A 2 kg coil of straw rope stands upright on this spindle and turns with it as the rope is drawn off. Heights are from the top face of two stacked 12 × 28 × 8 mm bearings, which carry the spindle. The coil's card core, nominally 15 mm in the bore and 135 mm long, stands 11 mm up. A flat steel catch, 3 mm thick and 148 mm long, starts 8 mm up and lies along one side of the spindle. Its lowest 38 mm is to be brazed in, with the back edge 2.5 mm from the axis; above that it is a finger, its back 4.3 mm from the axis, which must stay free to spring inward as a core passes its barb. Below the bearings, a brake disc 21 to 25 mm down must turn with the spindle; a spring presses it from below, and an M10 lock nut, 45.5 to 57 mm down, sets the spring. A snagged rope can pull 30 N at the top. Outdoor use; 50 a year.

The spindle is bright 304 bar, whose outside stays as drawn. A 15 mm bar equals the core's nominal bore and leaves no play, so a core that is slightly tight or damp jams on it. The bar is therefore 14 mm, which gives 1 mm of play and still leaves a step 1 mm wide on the bearing. The catch's finger, with its front 7.3 mm from the axis, would stand 0.3 mm out of this bar and take up about half of the play, so the catch's designer is asked to bring that front in to 6.8 mm and leave the finger's back where it is. Only the lower end is turned: a 12 mm seat, 28 mm long, for bearings and disc, then an M10 end. The step from 14 to 12 mm rests on the upper bearing and carries the coil's weight.

The spindle rises 161 mm, 15 mm past the core, which makes it easy to drop a coil on. If the rope snags, 30 N × 165 mm bends the 12 mm seat with 29 MPa. A flat 5 mm from the axis, 9.5 mm long, drives the brake disc and lets it slide as the felt wears. The catch lies in a slot 3.2 mm wide, which leaves 0.1 mm a side for the braze. Flat and slot are milled with the bar in vee blocks.

CAD program (OpenSCAD, mm):

```openscad
// Spool pin.

$fn = 96;

eps = 0.01;

lead_in = 0.4;
bearing_press = 0.01;
spool_bearing = [12, 28, 8];
bond_gap = 0.1;
arm_t = 21;
pin_d = 14;
pin_h = 156;  // 1 under the core's nominal bore, so that a coil drops on
pin_seat_l = 28;
pin_flat_l = 9.5;
pin_flat = 5;
pin_thread_d = 10;
pin_end_l = 32;
spool_key_t = 3;
spool_key_z = 8;
spool_key_back = 2.5;
spool_key_l = 148;
pin_shoulder = 2 * spool_bearing[2];

pin_top = arm_t - pin_shoulder + pin_h;
pin_end = -pin_seat_l - pin_end_l;
pin_seat_r = (spool_bearing[0] + bearing_press) / 2;

// Half a round piece's section, as [radius, z]
pin_section = [
    [0, pin_end],
    [pin_thread_d / 2 - 1, pin_end],
    [pin_thread_d / 2, pin_end + 1],
    [pin_thread_d / 2, -pin_seat_l],
    [pin_seat_r - lead_in, -pin_seat_l],
    [pin_seat_r, lead_in - pin_seat_l],
    [pin_seat_r, 0],
    [pin_d / 2, 0],
    [pin_d / 2, pin_top - lead_in],
    [pin_d / 2 - lead_in, pin_top],
    [0, pin_top]
];

module spool_key_slot() {
    hull()
        for (z = [spool_key_z, spool_key_z + spool_key_l])
            translate([spool_key_back, 0, z])
                rotate([0, 90, 0])
                    cylinder(d = spool_key_t + 2 * bond_gap, h = pin_d);
}

module pin() {
    difference() {
        rotate_extrude()
            polygon(pin_section);
        // drives the brake disc
        translate([pin_flat, -pin_d / 2, -pin_seat_l - eps])
            cube([pin_d, pin_d, pin_flat_l + eps]);
        spool_key_slot();
    }
}

pin();
```
